When a miniature circuit breaker opens a fault, an arc runs from its contacts into a stack of steel plates. This part walls one side of its path; two are used per breaker, 6 mm apart. Positions are (forward, up) in mm from the centre of the rear locating peg.

- Pegs: 2.3 mm diameter, at (0, 0) and (13.8, -9.7).
- Fixed contact: 4 mm square, face centred at (15, -6.3). The moving one opens 4.6 mm above it.
- A steel runner, 6 mm wide, rises from (-5.2, -6) to (10.6, 5); its edge must be covered over most of that length.
- A copper horn, 6 mm wide, carries the fixed contact. It runs back from (17.7, -7.7) to (8, -7.7), then turns down and forward to (13.9, -13.6); most of its edge must be covered too.
- The plate stack begins at height -14.6 and spans -3.5 to 17 forward.
- Limits: a wall at -5.6 forward, a rib in front of it that reaches -3.5 forward between heights -12.5 and -8, a rib at 9 up.
- Room for thickness: 1.55 mm, with ribs behind.
- It faces an arc of up to 6 kA for milliseconds.
- 1,000,000 a year.

A bare moulded wall would char beside the arc. Steatite stands the heat and insulates, and at a million a year it can be dry-pressed to shape and fired with no machining.

Pressing suits a flat plate of even thickness. It is 1.3 mm thick, as 1.5 mm would fill the 1.55 mm space too closely: unground steatite varies by about 0.1 mm in thickness and can bow by as much again, so a 1.5 mm plate may need 1.7 mm, and would crack or hold the case open. At 1.3 mm it needs 1.5 mm at most. The ribs behind take the arc's pressure, so the brittle plate need not span the case.

The outline is about 24 × 22.5 mm. Its lower edge is 20.4 mm long, matches the plate stack and stops 0.6 mm above it. The top slopes with the runner and covers the contacts through their whole opening. Corners are rounded to 1.5 mm.

Two 2.5 mm holes are pressed in the same stroke and leave 0.1 mm around each peg. At least 1.9 mm of ceramic remains between a hole and the edge, more than the thickness.

The part in FreeCAD (millimetres):

```python
"""Arc liner. Ceramic walls on both edges of runner and horn; the narrow way between them drives the arc into the plate stack.
X is forward and Y up, from the breaker's own origin: the centre of the rear peg, from which the positions above are given, is at (8, 3)."""

import FreeCAD as App
import Part
from FreeCAD import Vector

PLAY = 0.1
LINER, LINER_T = ((4.8, -11), (25.2, -11), (25.2, -4), (28.5, 0), (28.5, 11.5), (17, 11.5), (4.8, 6.5)), 1.3  # spread and bow add up to 0.2
LINER_PEG_R, LINER_PEGS = 1.15, ((8, 3), (21.8, -6.7))  # behind the runner and inside the horn, out of the arc's way

outline = Part.makePolygon([Vector(x, y, 0) for x, y in LINER + LINER[:1]])
liner = Part.Face(outline).extrude(Vector(0, 0, LINER_T))
corners = [e for e in liner.Edges if e.BoundBox.ZLength > LINER_T / 2]
liner = liner.makeFillet(1.5, corners)

for x, y in LINER_PEGS:
    liner = liner.cut(Part.makeCylinder(LINER_PEG_R + PLAY, LINER_T, Vector(x, y, 0)))

result = liner
Part.show(result)
```
